- Hand lever that tilts a carriage's holding magnets off the plate, by 20° toward the web.
- Datum: pivot axis; x toward the web, y up, magnets down.
- Two 10 mm pins, turned to 9.96 mm, at (0, 0) and (-28, 0), end against the lever with M6 threads; they must turn with it without play.
- An 8 mm latch pin is pressed in at (-45, -12).
- At rest it stands on a rubber pad, top at y -21, x -77 to -41 mm.
- It passes a deck slot, y 21 to 25, 26.5 x 7.2 mm, centred on x -60.5. A rubber wiper on the deck has a 20.8 mm slot that must stay filled through the stroke.
- Grip: M10 bolt, 23 mm across, clear above switches that reach y 180.
- Room across: 7.5 mm for the plate; behind the two 10 mm pins, under the deck, 3.5 mm more for screw heads.
- Magnet moment 12.7 N m; hand force at most 80 N. The carriage is lifted and carried by the grip: 130 N at first, while the magnets still pull a little, then 72 N.
- 400 a year.

Everything lies in one plane and the gap is 7.5 mm, so a flat 6 mm S355 plate does it, cut by laser and zinc plated.

The grip sits 208 mm above the pivot. That clears the switches and brings the hand force to 12.7/0.208 = 61 N. The arm is 20 mm wide and leans 16°, so the grip comes nearly over the pivot. If the first lift's 130 N pulls sideways at the grip, the arm sees 130 x 190/120 = 206 MPa at the deck. Lower down, in the 19.2 mm wide neck, it is 130 x 200/115 = 226 MPa, or about 236 MPa with the twist from the neck's offset. S355 carries both.

A straight neck would open a gap at the wiper as it swings. I curve both edges about the pivot, at radii of 56 and 75 mm, so the same width always fills the slot. The neck ends in a flat heel, about 22 mm long, on the pad.

Each 10 mm pin sits 4 mm deep in a reamed seat. That leaves 0.04 mm, so an M6 screw has to clamp it free of play: the magnets put 12.7/0.028 = 454 N on each pin, and a screw tightened to 6 N m pulls with about 5000 N and holds 5000 x 0.15 = 750 N. The seats of all three pins are reamed in one set-up.

The part in FreeCAD (millimetres):

```python
"""Lever. Lies in x and y round the pivot; y is up. Under the deck its neck is curved about the pivot, and ends in a heel that stands on the buffer."""

import FreeCAD as App
import Part
from FreeCAD import Vector
from math import acos, asin, cos, degrees, radians, sin, sqrt, tan

CLEARANCE = {3: 3.4, 4: 4.5, 5: 5.5, 6: 6.6, 8: 8.4, 10: 10.5}
LEAD_IN = 0.4
DECK_TOP = 66
CHASSIS_BOTTOM = 8
LEDGE_T = 6
PIVOT_X = 15
PIVOT_Z = 41
PIN_SPACING = 28
PIN_D = 10
PINS_X = (0, -PIN_SPACING)  # pivot pin and stop pin
LEVER_SWING = 20
LEVER_T = 6
LEVER_W = 20
LEVER_LEAN = 16
LEVER_X, LEVER_L = -45.5, 190  # where it leaves the deck, from the carriage's middle as PIVOT_X is, and its length from there
LEVER_ROOT, LEVER_ACROSS = (LEVER_X - PIVOT_X, DECK_TOP - PIVOT_Z), LEVER_W / cos(radians(LEVER_LEAN))
LEVER_TOP = (LEVER_ROOT[0] + LEVER_L * sin(radians(LEVER_LEAN)), LEVER_ROOT[1] + LEVER_L * cos(radians(LEVER_LEAN)))
LEVER_FOOT_R, LEVER_CROOK_R, HEEL_L = 9, 5, 25
BUFFER_T = 6
PIN_SEAT = 4
LATCH_PIN, LATCH_PIN_AT, LATCH_PIN_GRIP = (8, 16), (-45, -12), 0.02  # ISO 2338, pressed into the lever; from the pivot
GRIP_BOLT = (10, 93)
PZ = Vector(0, 0, 1)


def polar(r, angle):
    return Vector(r * cos(radians(angle)), r * sin(radians(angle)), 0)


def arc(start, middle, end):
    return Part.Arc(start, middle, end).toShape()


def pivot_arc(start, end):
    """The short arc about the pivot."""
    return arc(start, (start + end).normalize() * start.Length, end)


def drilled(shape, places, d, depth):
    for p in places:
        shape = shape.cut(Part.makeCylinder(d / 2, depth, p - PZ * depth))
    return shape


def coned(shape, places, inner, outer):
    depth = (outer - inner) / 2
    for p in places:
        shape = shape.cut(Part.makeCone(inner / 2, outer / 2, depth, p - PZ * depth))
    return shape


def reamed(shape, places, d, depth):
    shape = drilled(shape, places, d, depth)
    return coned(shape, places, d, d + 2 * LEAD_IN)


HEEL_Z = CHASSIS_BOTTOM + LEDGE_T + BUFFER_T - PIVOT_Z
LATCH_PIN_HOLE = LATCH_PIN[0] - LATCH_PIN_GRIP

r, top, across = LEVER_FOOT_R, Vector(*LEVER_TOP, 0), polar(LEVER_W / 2, -LEVER_LEAN)
outer, inner = (Vector(*LEVER_ROOT, 0) + Vector(s * LEVER_ACROSS / 2, 0, 0) for s in (-1, 1))
heel = Vector(-sqrt(outer.Length**2 - HEEL_Z**2), HEEL_Z, 0)
sole = heel + Vector(HEEL_L, 0, 0)
toe = App.Rotation(PZ, degrees(acos(r / sole.Length))).multVec(sole) * (r / sole.Length)
instep = Vector(-PIN_SPACING - r * tan(radians(LEVER_SWING / 2)), r, 0)  # from here to the crook it lies level when released
crook = polar(inner.Length, 180 + LEVER_SWING - degrees(asin((PIN_SPACING * sin(radians(LEVER_SWING)) + r) / inner.Length)))
instep_end = Vector(0, r, 0)

shape = Part.Wire([
    Part.makeLine(outer, top - across),
    arc(top - across, top + Vector(-across.y, across.x, 0), top + across),
    Part.makeLine(top + across, inner),
    pivot_arc(inner, crook),
    Part.makeLine(crook, instep),
    Part.makeLine(instep, instep_end),
    arc(instep_end, Vector(r, 0, 0), toe),
    Part.makeLine(toe, sole),
    Part.makeLine(sole, heel),
    pivot_arc(heel, outer),
])
lever = Part.Face(shape).extrude(PZ * LEVER_T)
for corner, radius in ((crook, LEVER_CROOK_R), (instep, r), (sole, r), (heel, 2)):
    middle = corner + PZ * (LEVER_T / 2)
    lever = lever.makeFillet(radius, [e for e in lever.Edges if (e.CenterOfMass - middle).Length < 0.001])

pins = [Vector(x, 0, LEVER_T) for x in PINS_X]
lever = drilled(lever, pins, CLEARANCE[6], LEVER_T)
lever = reamed(lever, pins, PIN_D, PIN_SEAT)
lever = reamed(lever, [Vector(*LATCH_PIN_AT, LEVER_T)], LATCH_PIN_HOLE, LEVER_T)
lever = drilled(lever, [Vector(*LEVER_TOP, LEVER_T)], CLEARANCE[GRIP_BOLT[0]], LEVER_T)

result = lever
Part.show(result)
```
